This plate carries a welding robot's steel column and ties it to a concrete floor that is seldom level. Positions are from the plate's centre, x away from the robot.

- The column is a welded steel box. It stands on the plate from x = −370 to +450 and y = −225 to +225.
- Three stiffeners on each side, at x = −216, 0 and 216, reach out to y = ±415.
- Load: 17 kN down, and 25 kN m tipping toward −x.
- The installers set M24 bonded anchors and drill the floor through the plate.
- It must be levelled in place, and the gap below filled with grout.
- An M6 earth stud needs a place that can be reached.
- Floor space: 1,400 × 1,000 mm.
- Indoors, 100 a year.

The tipping moment sets the plan. I make the plate 1,200 × 900 mm and put twelve anchors in two rows at y = ±390, with the outer pairs at x = ±540. Those then pull about 8 kN each. The anchors stand between and beyond the stiffeners, so a drill and a spanner reach them all. Their holes are 30 mm, to pass the drill.

An anchor pulls 165 mm outside the column's wall. Over the 216 mm between anchors, 40 mm of S355 sees 8,300 × 165 / (216 × 40² / 6) ≈ 24 MPa. Strength would allow less, but 20 mm would bend eight times as far. At 40 mm the outline is flame cut, then drilled.

Four M20 threads near the ends take jack screws, each with two diameters of thread. Grout goes in through a 60 mm hole at x = −470, clear of the column. The earth thread, M6, is blind and lies outside the box.

The column can't stand on this plate without its anchors. Under full load it tips as if its weight lay 25 / 17 ≈ 1.5 m toward the robot; bare, its weight still lies about 0.65 m out, and the plate ends at 0.6 m. All 200 mm of the spare floor length, put on that side, would bring the end only to 0.8 m, which is too little to trust while people drill beside it. So the crane that brings the column stays hooked to the two lifting points on its top, with the slings taut, while it is levelled and the floor is drilled, until the anchors have set and their nuts are tight. That ties up the crane for the resin's full curing time. The robot is hung only when the grout is hard too. This order must stand as a warning at the head of the installation instructions, because the plate reaches the installers welded to the column, and its drawing stays in the workshop.

The part in CadQuery (millimetres):

```python
"""Foot plate. A crane holds the column on it until the anchors have set and their nuts are tight."""

import cadquery as cq

PITCH = {3: 0.5, 4: 0.7, 5: 0.8, 6: 1, 8: 1.25, 10: 1.5, 12: 1.75, 16: 2, 20: 2.5, 32: 1.5}
FOOT_T = 40
FOOT_L = 1200
FOOT_W = 900
ANCHORS = [(x, y) for x in (-540, -324, -108, 108, 324, 540) for y in (-390, 390)]
ANCHOR_HOLE, JACK_THREADS, GROUT_HOLE, GROUT_AT = 30, [(x, y) for x in (-550, 550) for y in (-280, 280)], 60, (-470, 0)  # the anchors' drill passes the plate
EARTH_AT = (500, -150)


def tap(body, m, depth, points):
    """Blind threads from the top face to depth, drilled two and a half pitches further."""
    top = body.faces(">Z").workplane(origin=(0, 0, FOOT_T)).tag("top")
    return (
        top.pushPoints(points).hole(m, depth)
        .workplaneFromTagged("top")
        .pushPoints(points).hole(m - PITCH[m], depth + 2.5 * PITCH[m])
    )


part = (
    cq.Workplane("XY")
    .box(FOOT_L, FOOT_W, FOOT_T, centered=(True, True, False))
    .edges("|Z").fillet(40)
    .faces(">Z").workplane(origin=(0, 0, FOOT_T)).tag("face")
    .pushPoints(ANCHORS).hole(ANCHOR_HOLE)
    .workplaneFromTagged("face").pushPoints(JACK_THREADS).hole(20)
    .workplaneFromTagged("face").pushPoints([GROUT_AT]).hole(GROUT_HOLE)
)
part = tap(part, 6, 10, [EARTH_AT])

result = part
```
